Design the housing of a robot's wrist, 300 a year. Datum: the pivot axis; x forward, z up, y along the axis.

- Forearm: its rounded end, 68 mm wide and 33 mm in radius, swings between the pivot's ends. From the pivot the forearm runs back, from 10° below horizontal up to 20° past upright, where it leans over the motor. A lug on its end, 52 mm wide, reaches 59 mm from the axis.
- Bearing caps: Ø55 spigots in faces at y ±57, four M5 on Ø65.
- Levelling rod's pin: Ø20, 14 mm deep, at x 142, z 76, face y -62; four M4 on Ø30. The rod pulls on it with 0.7 kN, at y -102.
- Reducer, from below at x 130: face z -60, Ø60 body, twelve M4 on Ø71, with a Ø52 seal above.
- Motor on the same axis: face z -20, 60 mm square, 92 mm tall, Ø50 pilot, four M5 on Ø70; its plugs point to +y.
- Stop pin: Ø12, across both sides, 52 mm from the pivot, 31° below x. In an Ø18 sleeve, it meets the forearm's lug if the forearm ever drops to 22° below horizontal behind the pivot.
- Cable clip: M5 at x 72, y 52, z -34.
- Gauge pin for the tool's zero: Ø6, 8 mm deep, in the reducer's face at x 85, y -6.

The tool carries 8 kg.

The forearm needs a fork and the motor a well, with bores in two directions. One sand casting in A356 gives all that at 300 a year, and keeps weight off the arm's end. A single core forms fork and well together.

The cheeks stand at y ±38, 4 mm clear of the forearm, and are 14 mm thick. Round hubs widen them to ±57 for the caps.

Between the reducer's face and the motor's lies a floor 40 mm deep. Reducer seat, seal seat and motor pilot are stepped bores cut from below, so they share one axis.

Only the -y cheek rises, to z 95, where a boss carries the rod's pin. The rod pulls 40 mm outside the boss's face, which brings 28 N m there besides the pull; the front wall stiffens the cheek against that twist. The +y side stays low beside the motor, at z -14, so the motor's plugs are open to the hand. The stop pin's hole runs through both cheeks, which hold it at both ends.

The model, in FreeCAD:

```python
"""Wrist body."""

import math
import FreeCAD as App
import Part
from FreeCAD import Vector


def level(z, x=0, y=0, up=1):
    """A face at height z that looks up (1) or down (-1)."""
    return App.Placement(Vector(x, y, z), App.Rotation(Vector(1, 0, 0), 0 if up > 0 else 180))


def outer(y, x=0, z=0):
    """A face that looks to -y, the outer side; its sketch axes are x and z."""
    return App.Placement(Vector(x, y, z), App.Rotation(Vector(1, 0, 0), 90))


def inner(y, x=0, z=0):
    """A face that looks to +y; its sketch axes are x and -z."""
    return App.Placement(Vector(x, y, z), App.Rotation(Vector(1, 0, 0), -90))


def across(x, y=0, z=0):
    """A face that looks forward; its sketch axes are y and z."""
    return App.Placement(Vector(x, y, z), App.Rotation(Vector(1, 1, 1), 120))


def polar(radius, angle):
    return radius * math.cos(math.radians(angle)), radius * math.sin(math.radians(angle))


def ring(diameter, count, start=0):
    return [polar(diameter / 2, start + 360 * k / count) for k in range(count)]


def corners(wide, high):
    return [(a * wide / 2, b * high / 2) for a, b in ((1, 1), (-1, 1), (-1, -1), (1, -1))]


PITCH = {4: 0.7, 5: 0.8}
TAP_DRILL = {4: 3.3, 5: 4.2}
DRILL_POINT = 140


def tapped(face, points, d, depth):
    """Blind threads: face, points, diameter, depth, and the drill's diameter and depth."""
    return face, points, d, depth, TAP_DRILL[d], depth + 3 * PITCH[d]


def reamed(face, points, d, depth):
    """Blind reamed holes, described like the threads."""
    return face, points, d, depth, d - 0.2, depth + 0.52


ARM_L = 560
TOOL_X = 130
FRONT_LINK = (142, 76)
DRAFT, CAST_STOCK = 1.5, 3
GAUGE_D = 6                                     # each axis is zeroed with ground pins in reamed holes
SMALL_MOTOR_FRAME, SMALL_MOTOR_PILOT_D = 60, 50
SMALL_MOTOR_BOLTS = ring(70, 4, 45)
WAVE_BODY_D = 60
WAVE_CASE_BOLTS = ring(71, 12)
J4_SEAL = (25, 52, 7)
EYE_R = 21
EYE_BORE = 20
PIN_SPIGOT = 14
PIN_BOLTS = ring(30, 4, 45)
WRIST_STOP_R = 52
WRIST_STOP_ANGLE = -31
WRIST_STOP_D = 12
WRIST_HUB_R, WRIST_HUB_Y, WRIST_Y, CHEEK_Y = 39, 57, 52, 38
WRIST_BOTTOM, WRIST_DECK, WRIST_FRONT, WRIST_TOP, WRIST_WALL = -60, -20, 181, 95, 11
WRIST_HEEL, WRIST_NECK, WRIST_BROW = (74, WRIST_BOTTOM), (84, 40), (124, 72)
WRIST_WINDOW = [(58, -4), (142, -26), (142, 62)]
WRIST_RIM_Z, TOWER_Y, WRIST_CORNER_R = -14, (-17, 0), (15, 42)
TOWER_R, TOWER_CROWN = (26, 16), [(172, 40), (164, 62)]   # its top is rounded in profile and section, and filled behind as far as the motor allows
WRIST_EYE_Y = (-62, -36)
CAP_SPIGOT_D = 55
# Seats are stepped bores under a face. Steps: diameter, depth, and the lead-in at its mouth
WRIST_SEATS = [(face, [(CAP_SPIGOT_D, WRIST_HUB_Y - CHEEK_Y, 1)]) for face in (outer(-WRIST_HUB_Y), inner(WRIST_HUB_Y))]
WRIST_CAP_THREADS = [tapped(face, ring(65, 4), 5, 13) for face, steps in WRIST_SEATS]
WRIST_EYE_SEAT = (outer(WRIST_EYE_Y[0], *FRONT_LINK), [(EYE_BORE, PIN_SPIGOT + 2, 0.5)])
WRIST_PIN_THREADS = tapped(WRIST_EYE_SEAT[0], PIN_BOLTS, 4, 10)
J4_SEAT = (level(WRIST_BOTTOM, TOOL_X, up=-1),
           [(WAVE_BODY_D, 26, 1), (J4_SEAL[1], 34, 0.5), (SMALL_MOTOR_PILOT_D, WRIST_DECK - WRIST_BOTTOM, 0.5)])
J4_CASE_THREADS = tapped(J4_SEAT[0], WAVE_CASE_BOLTS, 4, 12)
J4_MOTOR_THREADS = tapped(level(WRIST_DECK, TOOL_X), SMALL_MOTOR_BOLTS, 5, 11)
J4_GAUGE_HOLE = reamed(J4_SEAT[0], [(-45, GAUGE_D)], GAUGE_D, 8)    # at the tool's zero its pin touches one in the tool flange's rim
WRIST_STOP_X, WRIST_STOP_Z = polar(WRIST_STOP_R, WRIST_STOP_ANGLE)
WRIST_CLIP_THREAD = tapped(inner(WRIST_Y, 72, -34), [(0, 0)], 5, 10)


def turned(profile, face):
    """A solid of revolution about the face's normal, from (radius, height) corners."""
    points = [Vector(radius, 0, height) for radius, height in profile]
    solid = Part.Face(Part.makePolygon(points + points[:1])).revolve(Vector(0, 0, 0), Vector(0, 0, 1), 360)
    solid.Placement = face
    return solid


def boss(face, radius, length, draft=DRAFT):
    """A round boss that rises from the face and narrows by the draft."""
    cone = Part.makeCone(radius, radius - length * math.tan(math.radians(draft)), length)
    cone.Placement = face
    return cone


def block(xs, ys, zs):
    return Part.makeBox(xs[1] - xs[0], ys[1] - ys[0], zs[1] - zs[0], Vector(xs[0], ys[0], zs[0]))


def outline(face, points, radius=0):
    """A polygon on a face, with its corners rounded by one radius or by a list of them."""
    radii = radius if isinstance(radius, list) else [radius] * len(points)
    points = [face.multVec(Vector(x, y, 0)) for x, y in points]
    bends = []
    for before, p, after, r in zip(points[-1:] + points[:-1], points, points[1:] + points[:1], radii):
        u, v = (before - p).normalize(), (after - p).normalize()
        half = u.getAngle(v) / 2
        reach = r / math.tan(half)
        middle = p + (u + v).normalize() * (r / math.sin(half) - r)
        bends.append((p + u * reach, middle, p + v * reach, r))
    edges = []
    for bend, following in zip(bends, bends[1:] + bends[:1]):
        start, middle, end, r = bend
        if r:
            edges.append(Part.Arc(start, middle, end).toShape())
        edges.append(Part.LineSegment(end, following[0]).toShape())
    return Part.Face(Part.Wire(edges))


def rounded(face, wide, high, radius):
    return outline(face, corners(wide, high), radius)


def drafted(face, to_outer, to_inner, draft=DRAFT):
    """A face on a parting plane across y, drawn out to both sides with draft."""
    halves = []
    for y in (-to_outer, to_inner):
        end = face.makeOffset2D(-abs(y) * math.tan(math.radians(draft)), 2).Wires[0]
        end = end.translated(Vector(0, y, 0))
        halves.append(Part.makeLoft([face.OuterWire, end], True, True))
    return halves[0].fuse(halves[1]).removeSplitter()


def hole_cutters(holes):
    face, points, d, depth, core_d, drilled = holes
    r, core = d / 2, core_d / 2
    tip = drilled + core / math.tan(math.radians(DRILL_POINT / 2))
    profile = [(0, 0.5), (r, 0.5), (r, -depth), (core, -depth), (core, -drilled), (0, -tip)]
    return [turned(profile, face * App.Placement(Vector(x, y, 0), App.Rotation())) for x, y in points]


def seat_cutter(seat):
    face, steps = seat
    profile, top = [(0, 0)], 0
    for d, depth, lead in steps:
        profile += [(d / 2 + lead, -top), (d / 2, -top - lead), (d / 2, -depth)]
        top = depth
    return turned(profile + [(0, -top)], face)


def eye(x, z, parting, ys, radius=EYE_R):
    """A round eye across y, drafted both ways from the parting."""
    return [boss(outer(parting, x, z), radius, parting - ys[0]), boss(inner(parting, x, z), radius, ys[1] - parting)]


def wrist_plan(inset=0):
    """The wrist from above: two cheeks, and a front that is well rounded on the +y side."""
    y, x, slope = WRIST_Y - inset, WRIST_FRONT - inset, math.tan(math.radians(DRAFT))
    points = [(-2 * WRIST_HUB_R, -y), (x - y * slope, -y), (x, 0), (x - y * slope, y), (-2 * WRIST_HUB_R, y)]
    return outline(level(WRIST_BOTTOM - 10), points, [0, WRIST_CORNER_R[0] - inset, 0, WRIST_CORNER_R[1] - inset, 0])


def wrist_body():
    r, low = WRIST_HUB_R - 3, WRIST_BOTTOM - CAST_STOCK
    bend_x, bend_z = WRIST_FRONT - TOWER_R[0], WRIST_TOP - TOWER_R[0]
    dx, dz = polar(TOWER_R[0], 45)
    points = [Vector(x, 0, z) for x, z in (
        polar(r, 60), polar(r, 255), (WRIST_HEEL[0], low), (WRIST_FRONT, low), (WRIST_FRONT, bend_z),
        (bend_x, WRIST_TOP), (FRONT_LINK[0], WRIST_TOP), WRIST_BROW)]
    edges = Part.makePolygon(points[:5]).Edges
    edges.append(Part.Arc(points[4], Vector(bend_x + dx, 0, bend_z + dz), points[5]).toShape())
    edges += Part.makePolygon(points[5:]).Edges
    edges.append(Part.Arc(points[7], Vector(WRIST_NECK[0], 0, WRIST_NECK[1]), points[0]).toShape())
    side = Part.Face(Part.Wire(edges))

    body = drafted(side, WRIST_Y, WRIST_Y + 1)
    body = body.makeFillet(TOWER_R[1], [e for e in body.Edges
                                        if e.CenterOfMass.y < -WRIST_Y + 0.01 and e.CenterOfMass.x > FRONT_LINK[0]])
    body = body.common(wrist_plan().extrude(Vector(0, 0, 200))).removeSplitter()
    body = body.makeFillet(3, [e for e in body.Edges
                               if abs(e.CenterOfMass.y) > WRIST_Y - 0.01
                               and WRIST_HUB_R - 10 < e.CenterOfMass.x < WRIST_BROW[0] - 10
                               and e.CenterOfMass.z > low + 5])
    body = body.cut(block((-ARM_L, ARM_L), (-ARM_L, ARM_L), (low - 20, WRIST_BOTTOM)))
    bosses = eye(0, 0, 0, (-WRIST_HUB_Y, WRIST_HUB_Y), WRIST_HUB_R + 1)
    bosses.append(boss(outer(0, *FRONT_LINK), EYE_R + 1, -WRIST_EYE_Y[0]))
    return body.fuse(bosses).removeSplitter()


def wrist_room():
    """The fork for the forearm and the well for the motor; only the outer cheek and its tower rise to the eye."""
    top, deck = WRIST_TOP + 20, WRIST_DECK - 3
    room = wrist_plan(WRIST_WALL).extrude(Vector(0, 0, 200))
    room = room.common(block((-ARM_L, ARM_L), (-CHEEK_Y, CHEEK_Y), (-ARM_L, top)))

    floor = outline(outer(WRIST_Y), [(WRIST_HEEL[0] - 4, WRIST_BOTTOM - 20), (WRIST_FRONT, WRIST_BOTTOM - 20),
                                     (WRIST_FRONT, deck), (WRIST_HEEL[0] + 12, deck)], 4)
    room = room.cut(floor.extrude(Vector(0, -2 * WRIST_Y, 0)))
    pad = rounded(level(deck, TOOL_X), SMALL_MOTOR_FRAME + 2, SMALL_MOTOR_FRAME + 2, 8)
    room = room.cut(pad.extrude(Vector(0, 0, WRIST_DECK - deck)))
    crown = outline(outer(WRIST_Y), [*TOWER_CROWN, *((x, top + 1) for x, _ in TOWER_CROWN[::-1])])
    room = room.cut(crown.extrude(Vector(0, -2 * WRIST_Y, 0)))

    flank = outline(across(WRIST_NECK[0] + 12),
                    [(TOWER_Y[1], WRIST_RIM_Z), (WRIST_Y + 10, WRIST_RIM_Z), (WRIST_Y + 10, top),
                     (TOWER_Y[0] - 40, top), (TOWER_Y[0] - 40, WRIST_TOP + 4), (TOWER_Y[0], WRIST_TOP + 1)],
                    [34, 0, 0, 0, 0, 22])
    room = room.fuse(flank.extrude(Vector(WRIST_FRONT - WRIST_NECK[0], 0, 0)))
    cheek = outline(outer(WRIST_Y + 10), [(WRIST_HUB_R + 6, top), (WRIST_HUB_R + 6, 30),
                                          (WRIST_NECK[0] + 14, WRIST_RIM_Z + 1), (WRIST_NECK[0] + 14, top)])
    room = room.fuse(cheek.extrude(Vector(0, -30, 0)))
    window = outline(outer(-CHEEK_Y + 4), WRIST_WINDOW, 7)
    return room.fuse(window.extrude(Vector(0, -30, 0))).removeSplitter()


wrist = wrist_body().cut(wrist_room()).removeSplitter()

cutters = [seat_cutter(seat) for seat in (*WRIST_SEATS, WRIST_EYE_SEAT, J4_SEAT)]
for holes in (*WRIST_CAP_THREADS, WRIST_PIN_THREADS, J4_CASE_THREADS, J4_MOTOR_THREADS, J4_GAUGE_HOLE, WRIST_CLIP_THREAD):
    cutters += hole_cutters(holes)
cutters.append(Part.makeCylinder(WRIST_STOP_D / 2, 2 * WRIST_Y + 2,
                                 Vector(WRIST_STOP_X, -WRIST_Y - 1, WRIST_STOP_Z), Vector(0, 1, 0)))

result = wrist.cut(cutters).removeSplitter()
Part.show(result)
```
